A camera mast, a plain ground 12 mm rod, must stand upright on a robot and be removable for transport; three feet a year are made. The foot rests on a flat plate, which also supports the rod's end, and below it are M5 threads 18 mm before and behind the mast's axis. To the left and right, at 15 mm from the axis, stand the 7 mm heads of two other screws. The load to design for is a push of 135 N fore or aft, 301 mm above the plate, and the mast must not turn or lift out as the robot shakes outdoors.

The push makes 135 × 0.301 = 41 N m at the plate, so the rod needs a long socket and the screws a long base. I mill both from one piece of 6061 flat bar and ream the socket right through; the rod then stands on the plate itself.

The neighbouring screw heads start 11.5 mm from the axis, so the foot is 20 mm wide and clears them by 1.5. That leaves 4 mm of wall round the bore. The socket is 29 mm deep, more than two rod diameters.

The base is 50 mm long in the direction of the push. Tipping over its edge, the far screw acts at 43 mm and sees at most 41 / 0.043 = 950 N, which is little for an M5. The same force presses on the other edge, 15 mm from the block, so with 8 mm of thickness the base sees 950 × 15 / (20 × 8² / 6) = 67 MPa there. One M4 screw, 21 mm up, locks the rod, and a chamfer leads it in. A bare screw can shake loose here, and then nothing keeps the smooth rod from turning or lifting out. So I use an M4 × 6 with a nylon locking patch, which grips in the thread of the 4 mm wall and still lets the mast out for transport. It is replaced once it turns in easily.

CAD program (CadQuery, mm):

```python
"""Mast foot. The mast stands in it at its full diameter."""

import cadquery as cq

CLEAR = {3: 3.4, 4: 4.5, 5: 5.5, 6: 6.6, 8: 9.0}
LEAD_IN = 0.5
FOOT_W = 20
FOOT_H = 29
LOCK_SCREW_Z = 21
ROD_D = 12
MAST_FOOT_L, MAST_FOOT_T, MAST_FOOT_SPAN = 50, 8, 36
UP = (True, True, False)
BOTH = (-1, 1)

MAST_FOOT_HOLES = [(0, s * MAST_FOOT_SPAN / 2) for s in BOTH]
MAST_LOCK = (0, FOOT_W / 2, LOCK_SCREW_Z)           # for an M4 x 6 with a nylon locking patch

foot = (
    cq.Workplane("XY")
    .box(FOOT_W, MAST_FOOT_L, MAST_FOOT_T, centered=UP)
    .union(cq.Workplane("XY").box(FOOT_W, FOOT_W, FOOT_H, centered=UP))
    .cut(cq.Workplane("XY").circle(ROD_D / 2).extrude(FOOT_H))
    .faces(">Z").edges("%CIRCLE").chamfer(LEAD_IN)
    .cut(cq.Workplane("XY").pushPoints(MAST_FOOT_HOLES).circle(CLEAR[5] / 2).extrude(MAST_FOOT_T))
    .cut(cq.Workplane("XZ", origin=MAST_LOCK).circle(4 / 2).extrude(FOOT_W / 2))
)

result = foot
```
